When a quadcopter lands tail first, the rear edge of its thin floor plate gets chipped. Design a cheap, replaceable guard for that edge.

It fits flat under the floor plate. Measured from the frame centre with x toward the tail, the plate's rear corners are near (92, ±7) and (90.3, ±12.6), with a shallow notch between them at the centre.

Requirements:
- held by two M3 screws from below at (87, ±9.5), which also hold the posts above
- 5.5 mm from the plate's underside to the ground, of which the screw heads need 1.65 mm
- a receiver antenna and its holder hang behind the tail from x 98 on, and must stay free
- lowest possible mass
- 3,000 a year

Two existing screws are enough to hold a guard, so it becomes a small flat bar across the tail with two 3.2 mm holes. It is routed from 2 mm phenolic laminate, quick to cut and cheap to replace. With the screw heads it takes 3.65 of the 5.5 mm above the ground.

The rear edge follows the floor plate's outline about 1 mm further out, to x 93 at most, so it touches before the plate does and stays 5 mm short of the antenna's holder. It repeats the shallow notch at the centre.

The front edge lies at x 83, just far enough forward to leave about 2.5 mm of laminate ahead of the screw holes. Anything further forward would add mass where nothing strikes. The corners are rounded so that they don't snag in grass.

CAD program (build123d, mm):

```python
"""Tail bumper."""

from build123d import *

THIN_T = 2
M3_HOLE = 3.2
TAIL_POST = (87, 9.5)
TAIL_BUMPER = [(83, 6, 3), (82.6, 15.5, 1.5), (90.3, 14, 2), (93, 7, 2), (89.7, 0, 4)]


def pair(*spots):
    """Each spot and its image across the centre line."""
    return [(x, side * y) for x, y in spots for side in (1, -1)]


def flipped(corners, sx=1, sy=1):
    return [(sx * x, sy * y, r) for x, y, r in corners]


def whole(half):
    """The corners of one side, and back along the other."""
    return half + flipped([c for c in reversed(half) if c[1]], sy=-1)


def outline(corners):
    """A flat shape from its corners, each rounded to its own radius."""
    with BuildSketch() as shape:
        with BuildLine():
            FilletPolyline([c[:2] for c in corners], radius=[c[2] for c in corners], close=True)
        make_face()
    face = shape.face()
    return face if face.normal_at().Z > 0 else -face


half = TAIL_BUMPER
post = TAIL_POST

with BuildPart() as plate:
    extrude(outline(whole(half)), THIN_T)
    with Locations(pair(post)):
        Hole(M3_HOLE / 2)

result = plate.part
```
